This is the front face of a television cabinet's left corner post, and it carries a door. Heights are from the floor, widths from the edge facing the door, depths from the show face.

- Two rails, flush with the show face, meet that edge at 80 to 125 and 480 to 510 high. Their tenons are 24 long, 7.8 thick, centred 11 deep, and span 86 to 117 and 488 to 504.
- The cabinet's side is at width 70. A side stile stands behind, with a full-height tongue 7.8 thick and 6 long, centred at width 59.
- A foot block behind has its inner face at width 15 on the floor, sloping to 0 at 80 high.
- The cabinet top rests at 510.
- Two hinges, centred 202.5 and 402.5 high, have 1.5 mm leaves with 3 x 16 wood screws 19 above and below centre, 10 deep. Each pulls with up to 162 N.
- Down load: 320 N. Heated living room, in full view.
- 1,500 a year.

The stile is seen, takes hinge screws and stands on the floor, so I make it of oak with the grain upright, planed to 22 mm and routed. At 70 wide and 510 long it fills the space between door, side and top.

Each mortise is routed 8 wide and 25 deep and squared at its ends with a chisel, which leaves 7 mm of wood on either side and 1 mm for glue beyond the tenon. A 1 mm chamfer round the mouth helps the long rails in. The groove for the side stile's tongue is 8 wide and 7 deep in the back, 30 mm clear of the mortise bottoms.

Hinge pilots are 2.1 mm across and 15.5 deep, in side grain, where screws hold well. Below 80 mm the inner edge tapers by 15 to follow the foot block, leaving 55 mm on the floor. The outer front edge and the front edge of the foot are rounded to 2 mm, as these get knocked and dragged.

The model, in FreeCAD:

```python
"""Front stile left."""

import FreeCAD as App
import Part
from FreeCAD import Vector

HEIGHT = 550
STOCK = 22  # thickness of the frames
POST, FOOT = 70, 55  # a corner post across each face, and at the floor
UNDER = 80  # free height under the rails
LOWER_RAIL = 45
UPPER_RAIL = 30
EASE = 2
TOP_T = 40
MORTISE, TENON_L, SHOULDER, LEAD_IN = 8, 24, 6, 1
GROOVE = 8
TONGUE = 6
FIT, SPARE = 0.2, 1  # room for glue beside a tenon or tongue, and at its tip
HINGE_PITCH = 200
LEAF_T = 1.5
HINGE_SCREW_Z = 10
OUTER_SCREW_Y = 19
SMALL_SCREW = (3, 16)
PILOT = 0.7
HANDS = (-1, 1)
CASE_H = HEIGHT - TOP_T
SILL, HEAD = UNDER + LOWER_RAIL, CASE_H - UPPER_RAIL
MID = (SILL + HEAD) / 2
TAPER = POST - FOOT
LOWER_TENON_Y, UPPER_TENON_Y = (SHOULDER, LOWER_RAIL - GROOVE), (GROOVE, UPPER_RAIL - SHOULDER)
MORTISE_DEPTH = TENON_L + SPARE
HINGES_Y = (-HINGE_PITCH / 2, HINGE_PITCH / 2)

# The inner edge, looking into the stile: x runs up the stile, y back from its face
POST_HINGE_HOLES = [(MID + y + s * OUTER_SCREW_Y, HINGE_SCREW_Z) for y in HINGES_Y for s in HANDS]


def mortise(start, end):
    """A square-ended mortise, flared at its mouth, for a tenon whose edges lie at start and end."""
    length = end - start + FIT
    x, z = length / 2, MORTISE / 2
    pocket = Part.makeBox(length, MORTISE_DEPTH, MORTISE, Vector(-x, 0, -z))
    flare = Part.makeWedge(
        -x - LEAD_IN, 0, -z - LEAD_IN, -z, -x,
        x + LEAD_IN, LEAD_IN, z + LEAD_IN, z, x,
    )
    tool = pocket.fuse(flare)
    tool.Placement = App.Placement(
        Vector(0, (start + end) / 2, -STOCK / 2), App.Rotation(Vector(0, 0, 1), 90)
    )
    return tool


def pilot(screw, through):
    """Diameter and depth of the pilot for a screw that has passed through so much."""
    return round(screw[0] * PILOT, 1), screw[1] - through + SPARE


# A stile with its inner edge at x = 0, tapered below the rails
outline = [(-TAPER, 0), (-POST, 0), (-POST, CASE_H), (0, CASE_H), (0, UNDER), (-TAPER, 0)]
profile = Part.Face(Part.makePolygon([Vector(x, y, 0) for x, y in outline]))
stile = profile.extrude(Vector(0, 0, -STOCK))

eased = []
for edge in stile.Edges:
    c = edge.CenterOfMass
    if c.z > -0.01 and (c.x < -POST + 0.01 or c.y < 0.01):
        eased.append(edge)
stile = stile.makeFillet(EASE, eased)

for base, tenon in ((UNDER, LOWER_TENON_Y), (HEAD, UPPER_TENON_Y)):
    stile = stile.cut(mortise(base + tenon[0], base + tenon[1]))

groove = Part.makeBox(
    MORTISE, CASE_H, TONGUE + SPARE, Vector(-POST + (STOCK - MORTISE) / 2, 0, -STOCK)
)
stile = stile.cut(groove)

diameter, depth = pilot(SMALL_SCREW, LEAF_T)
for x, y in POST_HINGE_HOLES:
    stile = stile.cut(Part.makeCylinder(diameter / 2, depth, Vector(0, x, -y), Vector(-1, 0, 0)))

result = stile.removeSplitter()
Part.show(result)
```
